Each steering fin of a small submarine is turned by a servo through a flat link; this part joins the link to the fin's shaft. Distances run along the shaft from the hull's axis. The shaft is 5.97 mm across, with a flat 0.7 mm deep and 6 mm long centred at 26 mm. Its nearest housing starts at 41.5 mm. A fixed socket, 14.6 mm across with its floor at 17.2 mm, steadies the part until the shaft is pushed in. The link is 2.5 mm thick and turns on a shoulder screw, 4 mm across and 3 mm long with an M3 thread, seated at 32.4 mm and 20 mm off the shaft's centre. The part swings 30° each way and sees 2.6 N m at servo stall. It stays dry, and a long driver reaches it only square to both shaft and arm. Yearly need: 25.

At stall and full swing the link pulls with 2.6 / (0.020 · cos 30°) = 150 N. That is little for aluminium, so the grip on the shaft decides the shape.

A 14 mm hub fits the socket and leaves 4 mm of wall round the 6 mm bore, five turns of an M5 thread. The screw enters from the driver's side at 26 mm and bears on the flat. The flat's edge is 1.9 mm from the centre, so 2.6 N m asks about 1.4 kN there, within what a tightened M5 gives.

The hub runs from 17.5 to 41.2 mm. Where the housing is that near, 0.3 mm free at each end also keeps the shaft from sliding in or out.

The arm starts at the link's seat and is 8.8 mm thick, tapering to a 9 mm round tip tapped M3. I mill it from bar with the hub up, ream and tap it, then face it to height.

The part in build123d (millimetres):

```python
"""Lever."""

import math
from build123d import *

STERN_SEAT = 59.5
SHAFT_D = 6
HOUSING_L = 18
ARM = 20
PIVOT_THREAD = 3
SERVO_SEAT = 49
HORN_TO = 16.6
LINK_FACE = SERVO_SEAT - HORN_TO
LEVER_FROM, LEVER_TO, LEVER_HUB, LEVER_TIP = 17.5, STERN_SEAT - HOUSING_L - 0.3, 14, 9
LEVER_SCREW_Z = 26
LEVER_THREAD = 5
UP = (Align.CENTER, Align.CENTER, Align.MIN)
CUT = Mode.SUBTRACT


def polar(radius, angle):
    return radius * math.cos(math.radians(angle)), radius * math.sin(math.radians(angle))


def radial(angle, z, radius=0):
    """A place on a round piece, its z pointing outward at that angle and its x along the piece's axis."""
    return Location(Plane((*polar(radius, angle), z), x_dir=(0, 0, 1), z_dir=(*polar(1, angle), 0)))


def section(outside, inside=None):
    """Half section of a turned piece from its outside and inside, as (diameter, z) with z rising."""
    inside = inside or [(0, outside[0][1]), (0, outside[-1][1])]
    with BuildSketch(Plane.XZ) as half:
        with BuildLine():
            Polyline(*[(d / 2, z) for d, z in outside + inside[::-1]], close=True)
        make_face()
    return half.sketch


def inner(d, z0, z1, c=0.5):
    return [(d + 2 * c, z0), (d, z0 + c), (d, z1 - c), (d + 2 * c, z1)]


def lever_outline():
    with BuildSketch() as arm:
        with BuildLine():
            lean = math.degrees(math.asin((LEVER_HUB - LEVER_TIP) / 2 / ARM))
            hub, tip = CenterArc((0, 0), LEVER_HUB / 2, 180 - lean, 180 + 2 * lean), CenterArc((0, ARM), LEVER_TIP / 2, lean, 180 - 2 * lean)
            Line(hub @ 1, tip @ 0)
            Line(tip @ 1, hub @ 0)
        make_face()
    return arm.sketch


with BuildPart() as lever:
    extrude(Plane.XY.offset(LINK_FACE) * lever_outline(), LEVER_TO - LINK_FACE)
    with Locations((0, 0, LEVER_FROM)):
        Cylinder(LEVER_HUB / 2, LINK_FACE - LEVER_FROM, align=UP)
    revolve(section(inner(SHAFT_D, LEVER_FROM, LEVER_TO)), Axis.Z, mode=CUT)
    with Locations((0, ARM, 0)):
        Cylinder(PIVOT_THREAD / 2, LEVER_TO, align=UP, mode=CUT)
    with Locations(radial(0, LEVER_SCREW_Z)):
        Cylinder(LEVER_THREAD / 2, LEVER_HUB, align=UP, mode=CUT)  # the screw's tip bears on the shaft's flat

result = lever.part
```
